In a gripping prosthetic hand, the fingers' motion has to be passed on to the thumb by a rod between two parallel pins 44.7 mm apart. Each pin carries a bronze sleeve, 6.46 mm in diameter, with 3.2 mm of length free for the rod between a collar and a side wall, at the same height on both pins. A normal grip pushes along the rod with about 400 N; forcing the hand open raises that to about 950 N. It swings through moderate angles, slowly, in grease and some sweat, and 1,000 are needed each year.

With both pins at one height the rod can be flat, so it is cut by laser from 3 mm stainless 304 sheet, with 0.2 mm of side play on the sleeves. A stamping die would not pay at this volume.

It is pushed, so buckling comes first. A waist 6 mm wide and 3 mm thick buckles at about π² × 193,000 × 13.5 / 44.7² = 12.9 kN, far above 950 N, and its plain stress is 950 / 18 = 53 MPa. A wider bar would add only weight.

The eyes are 11 mm across, which leaves 2.25 mm round each bore, and blend into the waist with 8 mm radii. A laser-cut hole is too rough to run on bronze and its spacing too loose for the tips to meet, so both bores are drilled and reamed to 6.5 mm in one jig. The rod is then tumbled to take off the edges.

CAD program (build123d, mm):

```python
"""Link."""

import math
from build123d import *

def polar(radius, angle, origin=(0, 0)):
    return origin[0] + radius * math.cos(math.radians(angle)), origin[1] + radius * math.sin(math.radians(angle))


def heading(a, b):
    return math.degrees(math.atan2(b[1] - a[1], b[0] - a[0]))


FINGER_AT, THUMB_AT = (15.5, 105), (-32.5, 101)
FINGER_PIN = (-10, 13)
THUMB_ANGLE = 130
THUMB_PIN = (-15.5, 4.5)
LINK_T, LINK_W, LINK_EYE, LINK_BORE = 3, 6, 11, 6.5
FINGER_PIN_AT = (FINGER_AT[0] + FINGER_PIN[0], FINGER_AT[1] + FINGER_PIN[1])
THUMB_PIN_AT = polar(math.hypot(*THUMB_PIN), THUMB_ANGLE + heading((0, 0), THUMB_PIN), THUMB_AT)
LINK_L = math.dist(THUMB_PIN_AT, FINGER_PIN_AT)

with BuildPart() as link:
    with BuildSketch() as plan:
        Rectangle(LINK_L, LINK_W, align=(Align.MIN, Align.CENTER))
        with Locations((0, 0), (LINK_L, 0)):
            Circle(LINK_EYE / 2)
        fillet(plan.vertices().filter_by(lambda v: abs(abs(v.Y) - LINK_W / 2) < 0.01), 8)
        with Locations((0, 0), (LINK_L, 0)):
            Circle(LINK_BORE / 2, mode=Mode.SUBTRACT)
    extrude(amount=LINK_T)

result = link.part
```
